- One of two parallel arms that carry a pipetting head in front of a lift.
- Datum: y 0 at the head's centre, rearward positive; z 0 at the top of the carriage floor, which hangs from the arm.
- Floor plate: y -69 to 69.5. Cross bridge with the plunger motor: z 87.7 to 100.4, y -59 to 59, butting against the inner face.
- Lift saddle: a 12.7 mm plate edge at y 78 to 90.7, z 0 to 138, also on the inner face.
- A sheet shroud passes in front, its inner face at y -67, and needs holding.
- The arm travels in a 10 mm wide panel slot at y 72, which leaves it 120 mm of height. A fixed plate stands at y 118.7.
- The motor's cable follows the arm to the rear.
- Load: 500 N upward at y 0.
- 600 a year.

Standing on edge, a thin plate is stiff against the upward load and still passes the slot. I use 7.94 mm 6061-T6, which leaves 1 mm on either side, and make it 111 mm high. At the saddle screws the moment is 500 x 84.4 = 42 N m, and the stress about 3 MPa with the holes taken off.

Thickness is therefore a matter of threads: the lower edge takes M4 for the floor and the front edge M3 for the shroud, with 2 mm of wall beside the M4.

Three M6 holes meet the saddle and two M5 the bridge. Three 4.5 mm holes near the top and rear edges take cable ties, and the R16 corner between them lets the cable turn down without a sharp edge. The holes across the plate go straight through without counterbores, so one milled part serves both sides.

The model, in FreeCAD:

```python
"""Arm."""

import FreeCAD as App
import Part
from FreeCAD import Vector

SHEET, PLATE = 1.52, 12.7
PITCH = {3: 0.5, 4: 0.7, 5: 0.8, 6: 1, 8: 1}
CLEARANCE = {3: 3.4, 4: 4.5, 5: 5.5, 6: 6.6}
SADDLE_Y, SADDLE_H = 78, 138
FLOOR_Z = 360.5
FLOOR_T = 6.35
ARM_Z, ARM_T, ARM_BACK = FLOOR_Z + FLOOR_T, 7.94, 102
SHROUD_Y = -68.5
ARM_FRONT = SHROUD_Y + SHEET
HEAD_H = 65.3
SEAT_GAP = 0.2
HEAD_Z = FLOOR_Z - SEAT_GAP - HEAD_H
STROKE, BLOW_OUT, EJECT, DRAWN = 31, 1.5, 4.5, 11
SINK, RISE = DRAWN + BLOW_OUT + EJECT, STROKE - DRAWN
BORE_L = 44
SEAL_PLATE_T, PISTON_PLATE_T, DRIVE_PLATE_T = 3, 4, 4.5
PISTON_PLATE_Z = HEAD_Z + BORE_L + SEAL_PLATE_T + SINK
RAM_H = 67
RAM_Z = PISTON_PLATE_Z + PISTON_PLATE_T + DRIVE_PLATE_T
BRIDGE_Z = RAM_Z + RAM_H + RISE
ARM_TOP = BRIDGE_Z + PLATE + 11
ARM_TIES = [(20, ARM_TOP - 5), (62, ARM_TOP - 5), (ARM_BACK - 5, ARM_Z + SADDLE_H / 2)]
ARM_SCREWS = [(SADDLE_Y + PLATE / 2, ARM_Z + z) for z in (8, 56, 76)]
BRIDGE_SCREWS = [(y, BRIDGE_Z + PLATE / 2) for y in (-42, 42)]


def clearance_holes(d, places):
    """Through holes across the arm, for screws of size d or for cable ties."""
    return [
        Part.makeCylinder(CLEARANCE[d] / 2, 2 * ARM_T, Vector(-ARM_T, y, z - ARM_Z), Vector(1, 0, 0))
        for y, z in places
    ]


def tapped_holes(d, length, places, way):
    """Threads that run two pitches past these screws, with the tap drill two more."""
    holes = []
    for place in places:
        holes.append(Part.makeCylinder(d / 2, length + 2 * PITCH[d], place, way))
        holes.append(Part.makeCylinder((d - PITCH[d]) / 2, length + 4 * PITCH[d], place, way))
    return holes


height = ARM_TOP - ARM_Z
arm = Part.makeBox(ARM_T, ARM_BACK - ARM_FRONT, height, Vector(-ARM_T / 2, ARM_FRONT, 0))
top_back = [
    e for e in arm.Edges
    if e.CenterOfMass.y > ARM_BACK - 0.01 and e.CenterOfMass.z > height - 0.01
]
arm = arm.makeFillet(16, top_back)

holes = clearance_holes(4, ARM_TIES)
holes += clearance_holes(6, ARM_SCREWS)
holes += clearance_holes(5, BRIDGE_SCREWS)

# Floor screws
holes += tapped_holes(4, 16, [Vector(0, y, FLOOR_Z - ARM_Z) for y in (-59, 59)], Vector(0, 0, 1))
# Shroud screws
holes += tapped_holes(3, 8, [Vector(0, SHROUD_Y, z - ARM_Z) for z in (420, 445)], Vector(0, 1, 0))

for hole in holes:
    arm = arm.cut(hole)

result = arm
Part.show(result)
```
